Before a fighting robot is switched on outside the arena, its body has to be tied to each wheel. This part does that by hand, once per side; two are needed a year.

- Datum: the inner face of the frame's end plate; distances run outward toward the wheel.
- It slides in a 16 mm bore that ends at 46.
- The wheel disc has a 32 mm hole, from 88 to 108, at a radius of 335 mm.
- A 4 mm spring clip passes through a 4.5 mm cross hole in the guide at 28. It must hold the part both engaged and withdrawn.
- Withdrawn, it stays at least 5 mm clear of the disc.
- It must not fall out or get lost in a fight.
- Load: 220 Nm of wheel torque, so 0.66 kN at the hole.

The pin has to reach right through the disc, so it is 110 mm long and stands 2 mm beyond it when engaged. A travel of 32 mm brings the tip back to 78, 10 mm clear. Two 4.5 mm cross holes, at 28 and 60 mm from the head's face, meet the guide's hole in those two positions, so one clip serves both.

It is turned from C45 at 15.8 mm, 0.2 under the bore, and zinc plated. The 24 mm head stops on the end plate. A groove at 78 mm takes a retaining ring, which meets the guide's end when the bolt is drawn. Between head and ring it can't leave.

From the guide's end to mid-disc the lever is 52 mm, and 0.66 kN gives about 90 MPa there. At the outer cross hole it is at most about 125 MPa, which C45 carries easily. A 3 mm chamfer helps the nose find the hole.

The part in FreeCAD (millimetres):

```python
"""Lock bolt. z = 0 is the head's face that stops on the end plate."""

import FreeCAD as App
import Part
from FreeCAD import Vector

LOCK_D, LOCK_L, LOCK_HEAD, LOCK_NOSE, LOCK_TRAVEL = 15.8, 110, (24, 8), 3, 32
LOCK_SOCKET_L = 40
E_CLIP = (12, 23, 1.3, 10.3)  # DIN 6799: groove, outside, thickness, opening
KEEPER_X = 380
KEEPER_HOLE = 4.5
BEAM_X = 370
PLATE = 6
END_FACE = BEAM_X - 12  # the end plate's outer face, from the robot's middle; END_X is its inner face
END_X = END_FACE - PLATE


def turned(*section):
    """A half section from (diameter, z) points, to be revolved about Z."""
    points = [Vector(d / 2, 0, z) for d, z in section]
    return Part.Face(Part.makePolygon(points + points[:1]))


LOCK_STOPS = (KEEPER_X - END_X, KEEPER_X - END_X + LOCK_TRAVEL)  # locked, and free
LOCK_GROOVE = (PLATE + LOCK_SOCKET_L + LOCK_TRAVEL, E_CLIP[2] + 0.05)  # where it starts, and its width

(head, height), (groove, width) = LOCK_HEAD, LOCK_GROOVE
bolt = turned(
    (0, -height), (head - 2, -height), (head, 1 - height), (head, 0), (LOCK_D, 0), (LOCK_D, groove), (E_CLIP[0], groove), (E_CLIP[0], groove + width),
    (LOCK_D, groove + width), (LOCK_D, LOCK_L - LOCK_NOSE), (LOCK_D - 2 * LOCK_NOSE, LOCK_L), (0, LOCK_L),
).revolve(Vector(0, 0, 0), Vector(0, 0, 1), 360)
for z in LOCK_STOPS:
    bolt = bolt.cut(Part.makeCylinder(KEEPER_HOLE / 2, head, Vector(-head / 2, 0, z), Vector(1, 0, 0)))

result = bolt
Part.show(result)
```
